A small drone finds hands and walls by infrared light sent out from its rim. Each emitter needs a holder that lets light out only in front; any that leaks backward blinds the receiver.

Measure from the emitter's base, forward positive. The emitter is 3 mm across, without a flange, and 4.5 mm long. Its two legs, 0.5 mm square and 2.54 mm apart, run back 3.5 mm, with wires soldered to their last millimetre. The bare legs must not touch each other.

The rim has a round hole from +2.3 to +4.8 mm, 4.05 mm in diameter, with a sharp lip of 3.95 mm at its inner end. Behind it stands a stop: its front face is at −1 mm, its top 0.85 mm below the emitter's axis. The holder goes in from outside, and must neither turn nor slip. Drones live indoors. Four go into each, so 800,000 a year, and the part must be very cheap.

Black heat-shrink tubing does the whole job without a mould. A 10 mm length of PVC sleeving with a hot-melt lining is slid over the wired emitter; its back is then shrunk and pinched shut while hot, and the lining glues it to itself and to the emitter. That seals base, legs and joints against light, and keeps the legs apart.

In front it stays round, 4.2 mm outside and 3.1 inside, and reaches 1.5 mm past the emitter's tip, which shades the light from the sides. The outside is 0.15 mm larger than the hole and 0.25 mm larger than the lip, so the lip bites into the soft wall and holds it.

The pinched tail is an oval, 3.9 by 1.7 mm and 3 mm long. Half of 1.7 is 0.85, so it lies flat on the stop and can't turn. Over the next millimetre it widens to the round part, and this neck comes up against the stop's face, which sets the depth.

CAD program (build123d, mm):

```python
"""Sensor sleeve. Black heat-shrink sleeving as it sits: open in front, and shut light-tight behind the emitter.

z points forward from the back end of the tail, so the emitter's base is at z = 4.
EMITTER_X and SLEEVE_MOUTH are measured from the middle of the drone.
"""

from build123d import *

LED_PITCH = 2.54
LED_LEG = 0.5
EMITTER_X = 54.5
SLEEVE_D, SLEEVE_BORE, SLEEVE_L, SLEEVE_MOUTH = 4.2, 3.1, 10, 60.5
TAIL_W, TAIL_T, TAIL_NECK = 3.9, 1.7, 1  # behind the emitter the sleeve is shrunk and pinched shut over legs and joints
SLEEVE_X = SLEEVE_MOUTH - SLEEVE_L
UP = (Align.CENTER, Align.CENTER, Align.MIN)

base = EMITTER_X - SLEEVE_X
with BuildPart() as sleeve:
    with BuildSketch() as tail:
        Ellipse(TAIL_W / 2, TAIL_T / 2)
    extrude(amount=base - TAIL_NECK)
    with BuildSketch(Plane.XY.offset(base - TAIL_NECK)):
        add(tail.sketch)
    with BuildSketch(Plane.XY.offset(base)):
        Circle(SLEEVE_D / 2)
    loft()
    with Locations((0, 0, base)):
        Cylinder(SLEEVE_D / 2, SLEEVE_L - base, align=UP)
        Cylinder(SLEEVE_BORE / 2, SLEEVE_L - base, align=UP, mode=Mode.SUBTRACT)
    with GridLocations(LED_PITCH, 0, 2, 1):
        Box(LED_LEG, LED_LEG, base, align=UP, mode=Mode.SUBTRACT)

result = sleeve.part
```
